The nose of our 3.2 kg robot vacuum cleaner rides on one swivelling wheel. Design the piece that joins that wheel to its stem.

Heights are from the floor, distances from the swivel axis. The wheel is 22 mm in diameter and 10 wide, with its axle 8 mm behind the swivel axis. It turns on a 3 x 16 mm steel pin, knurled at one end. The steel stem is 4 mm thick and comes up from below; the shoulder of its 6.8 mm head is at 23.5. The stem's upper end bears in the chassis, and your piece must hold fast on it. Everything swivels in a round well 41 mm across, whose roof is at 30.

Worst load: the whole robot set down on its nose, 31 N. It also has to ride up onto 8 mm door sills when driving forward. Expect hair, grit and damp floors. 50,000 a year.

Sills and knocks decide this piece, so I mould it in nylon, which is tough and slides well over an edge.

Two cheeks, 3 mm thick at the root and 2.7 mm at the pin, stand about 0.4 mm clear of the wheel at each side. On the 3 mm pin, 31 N presses with 31 / (2 x 2.7 x 3) = 1.9 MPa. The holes are 2.95 mm, so the pin stays put.

Ahead of the wheel the cheeks slope up at about 20 degrees, from 4 mm above the floor to 10. An 8 mm sill meets this ramp first and lifts the nose until the wheel can roll on.

A 39 mm disc joins the cheeks and leaves 1 mm all round in the well. A collar grips the stem from 23.5 to 29.5 mm, in a 3.96 mm bore. It ends 0.5 mm below the well's roof: normally the stem carries the load, but if a blow makes the collar slip, it lands on the roof. One side core forms both pin holes in line.

CAD program (CadQuery, mm):

```python
"""Caster fork. The cheeks slope up ahead of the wheel, and lift the robot's nose onto a sill."""

import math
import cadquery as cq

DRAFT = 0.5
PLATE = 2.0
CASTER_D = 22
CASTER_W = 10
CASTER_TRAIL = 8
FORK_D = 39
FORK_Z = 26
TOWER_Z = 30
STEM_D = 4
STEM_Z = 23.5
CASTER_PIN = (3, 16)


def sin(degrees):
    return math.sin(math.radians(degrees))


def cos(degrees):
    return math.cos(math.radians(degrees))


def tan(degrees):
    return math.tan(math.radians(degrees))


def polar(r, angle, at=(0, 0)):
    return (at[0] + r * cos(angle), at[1] + r * sin(angle))


def heading(a, b):
    return math.degrees(math.atan2(b[1] - a[1], b[0] - a[0]))


def belt(circles):
    """The outline drawn taut round circles (y, z, r), given anticlockwise."""
    pairs = list(zip(circles, circles[1:] + circles[:1]))
    ways = [heading(a, b) - math.degrees(math.acos((a[2] - b[2]) / math.dist(a[:2], b[:2]))) for a, b in pairs]
    outline = cq.Workplane("YZ").moveTo(*polar(circles[0][2], ways[-1], circles[0]))
    for (a, b), before, way in zip(pairs, ways[-1:] + ways, ways):
        middle = before + (way - before) % 360 / 2
        outline = outline.threePointArc(polar(a[2], middle, a), polar(a[2], way, a))
        outline = outline.lineTo(*polar(b[2], way, b))
    return outline.close()


cheek, axle_z = CASTER_W / 2 + 0.3, CASTER_D / 2
side = belt([(-CASTER_TRAIL, axle_z, 4), (-2, 6.5, 2.5), (14.8, 12.5, 2.5), (16.6, FORK_Z, 1), (-15, FORK_Z, 1)])

# The plate and its tower, with a lead-in at the foot of the stem's bore
tower_r, tower_top = (STEM_D + 4.6) / 2, TOWER_Z - 0.5
bore_r, lead = (STEM_D - 0.04) / 2, 0.3
fork = (
    cq.Workplane("XZ")
    .polyline([
        (bore_r + lead, STEM_Z),
        (tower_r - (FORK_Z - STEM_Z) * tan(DRAFT), STEM_Z),
        (tower_r, FORK_Z),
        (FORK_D / 2, FORK_Z),
        (FORK_D / 2, FORK_Z + PLATE),
        (tower_r - PLATE * tan(DRAFT), FORK_Z + PLATE),
        (tower_r - (tower_top - FORK_Z) * tan(DRAFT), tower_top),
        (bore_r, tower_top),
        (bore_r, STEM_Z + lead),
    ])
    .close()
    .revolve(360, (0, 0, 0), (0, 1, 0))
)

# The cheeks, narrowing downwards by their draft
cheek_top = FORK_Z + 1
lean = cheek_top * tan(DRAFT)
cheeks = (
    cq.Workplane("XZ")
    .polyline([(cheek, cheek_top), (cheek + lean, 0), (cheek + 3 - lean, 0), (cheek + 3, cheek_top)])
    .close()
    .extrude(FORK_D, both=True)
    .mirror("YZ", union=True)
    .intersect(side.extrude(FORK_D, both=True))
)

caster_pin_hole = (
    cq.Workplane("YZ")
    .center(-CASTER_TRAIL, axle_z)
    .circle((CASTER_PIN[0] - 0.05) / 2)
    .extrude(FORK_D / 2, both=True)
)

result = fork.union(cheeks).cut(caster_pin_hole)
```
